Along each of its four long edges, a drone's battery box needs something to join its thin panels.

- Datum: mid-length of the box, y toward its back. The panels are 250 mm long and 2 mm thick.
- The level panel (floor or deck) has M3 holes at y = -115, -45 and 45 mm, 3 mm in from the side panel's inner face.
- The side panel has M3 holes at y = -105, -35, 35 and 105 mm, 5 mm from the level panel's face.
- The back panel closes the box at y = 125 mm, with one M3 hole on the line where those two distances meet.
- The packs leave 7 mm beside the side panel.
- In a hard landing each upper edge carries about 150 N.
- One piece should fit all four edges. 400 a year.

The panels are too thin to hold threads, so the joining piece has to hold them all. A plain aluminium bar, 6 × 10 mm, does it: the given hole lines, 3 and 5 mm from the faces, then fall on its centre lines. It is sawn to 250 mm, drilled in a jig, tapped and anodised. A folded angle would give the M3 screws only a sheet's thickness of thread.

The holes for the level and side panels go right through. With the holes on the centre lines, the same bar works left or right, top or bottom. Only the rear end has a blind thread, 7 mm deep.

The two rows cross at right angles but never meet. Their closest holes are 10 mm apart, which leaves 7 mm of metal. The load is light: 150 N over three screws averages 50 N each.

CAD program (FreeCAD, mm):

```python
"""Box rail."""

import FreeCAD as App
import Part
from FreeCAD import Vector

PITCH = {2.5: 0.45, 3: 0.5, 4: 0.7}
TAP_DRILL = {2.5: 2.05, 3: 2.5, 4: 3.3}
UNDER_TAP = 3  # pitches of drilled hole under a blind thread
BOX_L = 250
RAIL_W, RAIL_H, RAIL_END_THREAD = 6, 10, 7
RAIL_UPRIGHT, RAIL_ACROSS = (-115, -45, 45), (-105, -35, 35, 105)


def bore(d, depth, origin, way):
    return Part.makeCylinder(d / 2, depth, origin, way)


def tapped(d, depth, origin, way):
    thread = bore(d, depth, origin, way)
    drill = bore(TAP_DRILL[d], depth + UNDER_TAP * PITCH[d], origin, way)
    return thread.fuse(drill)


part = Part.makeBox(RAIL_W, BOX_L, RAIL_H, Vector(-RAIL_W / 2, -BOX_L / 2, -RAIL_H / 2))
for y in RAIL_UPRIGHT:
    part = part.cut(bore(3, RAIL_H + 2, Vector(0, y, -RAIL_H / 2 - 1), Vector(0, 0, 1)))
for y in RAIL_ACROSS:
    part = part.cut(bore(3, RAIL_W + 2, Vector(-RAIL_W / 2 - 1, y, 0), Vector(1, 0, 0)))
part = part.cut(tapped(3, RAIL_END_THREAD, Vector(0, BOX_L / 2, 0), Vector(0, -1, 0)))

result = part.removeSplitter()
Part.show(result)
```
